A toy's gear motor turns a crank on each end of its shaft, at 40 rpm and up to 0.085 N m; this piece carries the crank pin. Measured outwards from the body's middle plane, the shaft ends at 18.4 mm; it is 5.4 mm round with flats 3.7 mm apart, and takes a 2.2 × 8 mm tapping screw in its end. The frame's outer face is at 11.4 mm, with a 10 mm hole round the shaft. A 2 mm steel pin, its end knurled to 2.1 mm over a length of 3.5 mm, stands 10 mm off the axis and carries a link whose inner face runs at 24.6 mm, with 30 N at worst. Children may also want to try a throw about half as long. A rubber band of 1.2 mm cord runs at 15.3 mm, at 6.6 mm pitch radius, and the pin must not touch it. Other rods pass no nearer than 24 mm from the axis. We need 100,000 a year.

Shaft socket, pin seats and band pulley in one piece, 100,000 times a year, means a moulding. Acetal is tough enough to hold a pressed pin.

The socket is 8 mm deep with 0.1 mm of play on the flats at its floor, and its hub reaches 1 mm into the frame's hole. Above the shaft's end 3.1 mm of plastic remains for the screw to clamp, so the screw bites 4.9 mm into the shaft.

Eight bosses give two throws, 10 and 5.3 mm. Each bore is 1.99 mm and stops on a 1 mm ledge, which keeps the pin off the band behind it; a 1 mm hole in the outer ledges shows when the pin is home. Four ribs stiffen the 1.2 mm web.

The band's V groove is 1.3 mm deep, deeper than the cord. The 36 mm rim has a groove too, which this band leaves empty. Both grooves need side slides in the tool.

CAD program (CadQuery, mm):

```python
"""Crank disc. z = 0 is the back of the web, 16 mm out from the body's middle plane, and z points outwards."""

import math
import cadquery as cq

ROD_D = 2
PRESS_BORE = ROD_D - 0.01  # the crests of the pin's knurl sink 0.05 a side
LEAD_IN = 0.3
DRAFT = 1
ROOT_R = 0.4  # inside corners of mouldings
SHAFT_D = 5.4
SHAFT_FLATS = 3.7
SHAFT_L = 36.8
DISC_D, DISC_T, DISC_WEB, DISC_RIM_R, DISC_BACK = 36, 4, 1.2, 15.3, 16
GROOVE_R, GROOVE_FLOOR_W, GROOVE_TOP_W = 16.4, 1.4, 2.4
DISC_HUB_D = 8
PULLEY_BORE_R, PULLEY_R, PULLEY_L, BACK_DRAFT = 5, 6, 2.4, 0.6  # a small pulley on the back takes the band
BOSS_D, BOSS_TOP, INNER_BOSS_R = 4, 5.5, 5.3
PIN_FLOOR, PIN_VENT_D = 1, 1  # the pin is pressed down to a ledge in its hole, and can't reach the band
RIB_T, RIB_TOP, RIBS, RIB_ROOT_R = 1.1, 3.2, 4, 0.2
SOCKET_L, SOCKET_PLAY, SOCKET_DRAFT = 8, 0.1, 0.6
SOCKET_FLOOR = SHAFT_L / 2 - DISC_BACK
DISC_HUB_BACK = SOCKET_L - SOCKET_FLOOR
DISC_SCREW_HOLE = 2.4
CRANK_R = 10
BAND_FLOOR_W, BAND_DEPTH, BAND_FLARE = 1.2, 1.3, 0.3  # the band's V groove is deeper than its cord
BAND_ON_DISC = DISC_BACK - 0.1 - BAND_FLOOR_W / 2  # from here the band slants 2 degrees inwards, away from the disc


def polar(r, angle):
    return r * math.cos(math.radians(angle)), r * math.sin(math.radians(angle))


def lean(height, angle=DRAFT):
    return height * math.tan(math.radians(angle))


def pin_holes(*throws):
    return [polar(r, 360 * k / RIBS) for r in throws for k in range(RIBS)]


r, mid, hub_r = DISC_D / 2, DISC_T / 2, DISC_HUB_D / 2
mouth = SOCKET_PLAY + 2 * lean(SOCKET_L, SOCKET_DRAFT)
lip_r, flank = PULLEY_R + BAND_DEPTH, BAND_ON_DISC - DISC_BACK - BAND_FLOOR_W / 2
top = cq.Workplane("XY", origin=(0, 0, BOSS_TOP))

section = [
    (0, -DISC_HUB_BACK), (hub_r - lean(DISC_HUB_BACK), -DISC_HUB_BACK), (hub_r, 0),
    (PULLEY_BORE_R, 0), (PULLEY_BORE_R + lean(PULLEY_L), -PULLEY_L), (lip_r, -PULLEY_L), (lip_r, flank - BAND_FLARE),
    (PULLEY_R, flank), (PULLEY_R, -lean(r - PULLEY_R, BACK_DRAFT)), (r, 0),
    (r, mid - GROOVE_TOP_W / 2), (GROOVE_R, mid - GROOVE_FLOOR_W / 2), (GROOVE_R, mid + GROOVE_FLOOR_W / 2), (r, mid + GROOVE_TOP_W / 2),
    (r, DISC_T), (DISC_RIM_R + lean(DISC_T), DISC_T), (DISC_RIM_R, DISC_WEB), (hub_r, DISC_WEB),
    (hub_r - lean(BOSS_TOP), BOSS_TOP), (0, BOSS_TOP),
]
disc = cq.Workplane("XZ").polyline(section).close().revolve(360, (0, 0, 0), (0, 1, 0))
disc = (
    disc.edges("%CIRCLE")
    .filter(lambda e: e.radius() < r - 0.01 and round(e.Center().z, 3) in (0, DISC_WEB))
    .fillet(ROOT_R)
)

ribs = (
    cq.Workplane("XY", origin=(0, 0, DISC_WEB))
    .polarArray((hub_r + DISC_RIM_R) / 2, 0, 360, RIBS)
    .rect(DISC_RIM_R - hub_r + RIB_T, RIB_T)
    .extrude(RIB_TOP - DISC_WEB, taper=DRAFT)
)
disc = disc.union(ribs)

# bosses for two crank throws
boss = cq.Solid.makeCone(BOSS_D / 2 + lean(BOSS_TOP), BOSS_D / 2, BOSS_TOP)
bosses = (
    cq.Workplane("XY")
    .pushPoints(pin_holes(INNER_BOSS_R, CRANK_R))
    .eachpoint(lambda loc: boss.moved(loc), True)
)
disc = (
    disc.union(bosses)
    .copyWorkplane(top)
    .pushPoints(pin_holes(INNER_BOSS_R, CRANK_R))
    .cskHole(PRESS_BORE, PRESS_BORE + 2 * LEAD_IN, 90, depth=BOSS_TOP - PIN_FLOOR)
)
# the pin's end shows from behind when it is home
disc = disc.copyWorkplane(top).pushPoints(pin_holes(CRANK_R)).hole(PIN_VENT_D)

web = disc.faces("|Z").filter(lambda f: round(f.Center().z, 3) == DISC_WEB)
disc = web.edges().filter(lambda e: e.geomType() != "CIRCLE" or e.radius() < hub_r).fillet(RIB_ROOT_R)

# socket for the TT double-D shaft
socket_end = (
    cq.Sketch()
    .circle((SHAFT_D + SOCKET_PLAY) / 2)
    .rect(SHAFT_FLATS + SOCKET_PLAY, DISC_HUB_D, mode="i")
)
socket_mouth = (
    cq.Sketch()
    .circle((SHAFT_D + mouth) / 2)
    .rect(SHAFT_FLATS + mouth, DISC_HUB_D, mode="i")
)
socket = (
    cq.Workplane("XY", origin=(0, 0, -DISC_HUB_BACK))
    .placeSketch(socket_mouth, socket_end.moved(cq.Location((0, 0, SOCKET_L))))
    .loft(ruled=True)
)
disc = disc.cut(socket)
disc = disc.newObject(disc.faces("<Z").val().innerWires()).edges().chamfer(LEAD_IN)
disc = disc.copyWorkplane(top).pushPoints([(0, 0)]).hole(DISC_SCREW_HOLE)

result = disc
```
